Job: close the cable side of a robot forearm, where wires wind and unwind as the wrist swings ±120°. Datum is the wrist's swing axis on the forearm's flat side, x toward the tool, z up.

Underneath are:
- a cable post that turns with the wrist, within 15 mm of the axis, 7.5 mm high;
- the moving wires, up to 6.5 mm off the face;
- a fixed cable clip near (−58, −6), 5.4 mm high;
- the wrist harness's three plug pairs near (−95, 10), about 7 mm off the face;
- an earth screw at (−47, 27), 4 mm high.

The forearm's flat side is 86.5 mm high, with a round front end of 43.25 mm radius about the axis. Behind, the elbow's face turns past at x = −136. There are M2.5 threads at (32, ±22.4), (−40, ±37.5) and (−129, ±37.5).

Dry depot air, carton dust, knocks from crates. It comes off whenever the wrist harness is changed. Quantity: 1,500 a year.

The wires must move freely, so the inside height comes first. I take 9.5 mm, which leaves 2 mm over the turning post. With a 2 mm roof the cover stands 11.5 mm off the forearm.

It is moulded in flame-retardant ABS. The outline follows the forearm: round about the wrist axis in front, bevelled along the top and bottom edges, and ending at x = −135, 1 mm short of the turning elbow. The rear wall leans by 0.26 mm over its height to release from the mould, and its inside corners are rounded by 1 mm.

Six bosses stand on the forearm's face at the threads, so tightening a screw doesn't bow the roof toward the wires. The heads are sunk in wells 5 mm wide at the bottom, on 2 mm of plastic. Only the front two stand 0.2 mm proud at their outer edge, where the bevel falls away.

The part in CadQuery (millimetres):

```python
"""Forearm cable cover.

The origin is on the wrist's swing axis, in the middle of the forearm: its flat side lies at y = -36, and the cover stands out from there toward -Y.
"""

import math
import cadquery as cq


def polar(radius, angle):
    return radius * math.cos(math.radians(angle)), radius * math.sin(math.radians(angle))


def bolt_circle(pcd, angles):
    return [polar(pcd / 2, angle) for angle in angles]


def grid(us, vs):
    return [(u, v) for u in us for v in vs]


FOREARM_LENGTH = 300
J4_SEAM = 164.5
SEAM_GAP = 1
CLEARANCE = 2.9
STOCK = 2
FORK_HALF = 47.5
FORK_R = 44
FORK_BEVEL = 9
FORK_SIDE = 36
FORK_COVER_WALL = 2
FORK_BACK = J4_SEAM + SEAM_GAP / 2 - FOREARM_LENGTH
FORK_COVER_SCREWS = [*bolt_circle(78, (-35, 35)), *grid((-40, -129), (-37.5, 37.5))]
WELL_D, BOSS_WALL, BOSS_HEIGHT, BOSS_TAPER = 5, 1.6, 30, 1.2


def inset(points, by):
    """The inner corners of an anticlockwise run of points, moved inward."""
    out = []
    for before, here, after in zip(points, points[1:], points[2:]):
        before, here, after = cq.Vector(*before), cq.Vector(*here), cq.Vector(*after)
        a, b = (here - before).normalized(), (after - here).normalized()
        corner = here + cq.Vector(-a.y - b.y, a.x + b.x) * (by / (1 + a.dot(b)))
        out.append((corner.x, corner.y))
    return out


def forearm_form(wall=0):
    """The -Y half of the forearm: a square with bevelled corners, rounded off about the swing axis."""
    # top and bottom fall away from the middle by their draft
    fall, low = 0.8, 1.3 * FORK_BEVEL
    top = inset(
        [
            (FORK_HALF - FORK_BEVEL, FORK_R - fall),
            (0, FORK_R),
            (-FORK_HALF + FORK_BEVEL, FORK_R - fall),
            (-FORK_HALF, FORK_R - low),
            (-FORK_HALF, -FORK_R + low),
        ],
        wall,
    )
    bottom = [(y, -z) for y, z in reversed(top)]
    section = cq.Sketch().polygon([*top, *bottom, top[0]]).vertices("not >X").fillet(5 - wall).reset()
    half = (
        cq.Sketch()
        .polygon([(0, 0), *top, (-FORK_HALF + wall, 0), (0, 0)])
        .vertices("not (>X or <Y)")
        .fillet(5 - wall)
        .reset()
    )
    beam = cq.Workplane("YZ").placeSketch(section).extrude(FORK_BACK - 1.5 * STOCK)
    end = cq.Workplane("YZ").placeSketch(half).revolve(180, (0, 0), (1, 0))
    return beam.union(end)


def cap(back):
    return (
        cq.Workplane("XY")
        .polyline([(back, -FORK_SIDE), (60, -FORK_SIDE), (60, -FORK_HALF - 2), (back + 0.3, -FORK_HALF - 2)])
        .close()
        .extrude(60, both=True)
    )


def at_screws(shape):
    return (
        cq.Workplane("XZ", origin=(0, -FORK_SIDE, 0))
        .pushPoints(FORK_COVER_SCREWS)
        .eachpoint(lambda place: shape.moved(place), True)
    )


outer = forearm_form().intersect(cap(FORK_BACK))

room = forearm_form(FORK_COVER_WALL).intersect(cap(FORK_BACK + FORK_COVER_WALL))
room = room.faces("<X").edges("not >Y").fillet(FORK_COVER_WALL / 2)

boss_d = WELL_D + 2 * BOSS_WALL
boss = cq.Solid.makeCone(boss_d / 2, (boss_d + BOSS_TAPER) / 2, BOSS_HEIGHT)

hole, well = CLEARANCE / 2, WELL_D / 2
pin = (
    cq.Workplane("XZ")
    .polyline(
        [
            (0, 0),
            (hole, 0),
            (hole + 0.05, FORK_COVER_WALL),
            (well, FORK_COVER_WALL),
            (well + BOSS_TAPER / 2, BOSS_HEIGHT),
            (0, BOSS_HEIGHT),
        ]
    )
    .close()
    .revolve(360, (0, 0), (0, 1))
    .val()
)

result = outer.cut(room.cut(at_screws(boss))).cut(at_screws(pin))
```
